The skids of our drone are carbon tubes, 18 mm outside and 15 mm inside, cut off square. Their ends are sharp, let water in and splinter when they hit a stone. Please close and protect them.

There are four ends on each aircraft and 200 aircraft a year, so 800 pieces. On each end 39 mm of bare tube is free, up to a foam sleeve of 40 mm diameter that carries the weight. Stay inside that diameter, so that on flat ground only the foam touches.

The part has to go on by hand and stay on through vibration and knocks, yet come off again when a worn foam is changed. It lies in sun, rain and wet grass from -20 to 45 °C.

A part that must grip, seal, take knocks and still come off by hand wants to be elastic. EPDM rubber stands sun, water and frost, and a stretched fit needs neither adhesive nor a clip.

The bore is 17.4 mm on an 18 mm tube, so the rubber stretches by 3.4% and holds itself. It grips over 19 mm, about half of the free length. That leaves room to get hold of the cap and to shift the foam.

The closed end is up to 5 mm thick and takes the knocks in front of the cut edge. The outside is 25 mm at most, 7.5 mm inside the foam all round. Toward the mouth the wall thins to 1.8 mm, which makes it easier to start on the tube. A shallow waist and two grooves run round the outside.

The mould parts along the axis, and a slide forms the bore.

The part in build123d (millimetres):

```python
"""Skid cap."""

from build123d import *

def spot(frame, *at):
    return (frame * Pos(*at)).position


def heading(frame, *way):
    return spot(frame, *way) - frame.position


SKID_D = 18
SOFT_BORE = SKID_D - 0.6  # foams and caps are stretched onto the skid
END_CAP_OUTSIDE = [(10.5, -19), (12.5, -15), (11.5, -9), (12.5, -7), (12.5, -5.5), (11.3, -4.5), (12.5, -3.5), (12.5, -1.5), (11.3, -0.5), (12.5, 0.5), (12.5, 2.5), (8, 4.3), (0, 5)]


def outline(points, corner=0, plane=Plane.XY, inset=0):
    area = sum(a[0] * b[1] - a[1] * b[0] for a, b in zip(points, [*points[1:], points[0]]))
    with BuildSketch(plane) as sketch:
        Polygon(*(points if area > 0 else points[::-1]), align=None)
        if inset:
            offset(amount=-inset, kind=Kind.INTERSECTION)
        if corner:
            fillet(sketch.vertices(), corner)
    return sketch.sketch


def turned(profile, at=Location(), mode=Mode.ADD):
    """Revolves (radius, height) points about the z axis of a place."""
    points = [p for k, p in enumerate(profile) if p != profile[k - 1]]
    revolve(outline(points, plane=Plane(at * Rot(90, 0, 0))), Axis(at.position, heading(at, 0, 0, 1)), mode=mode)


with BuildPart() as cap:
    turned([(0, 0), (SOFT_BORE / 2, 0), (SOFT_BORE / 2, END_CAP_OUTSIDE[0][1]), *END_CAP_OUTSIDE])

result = cap.part
```
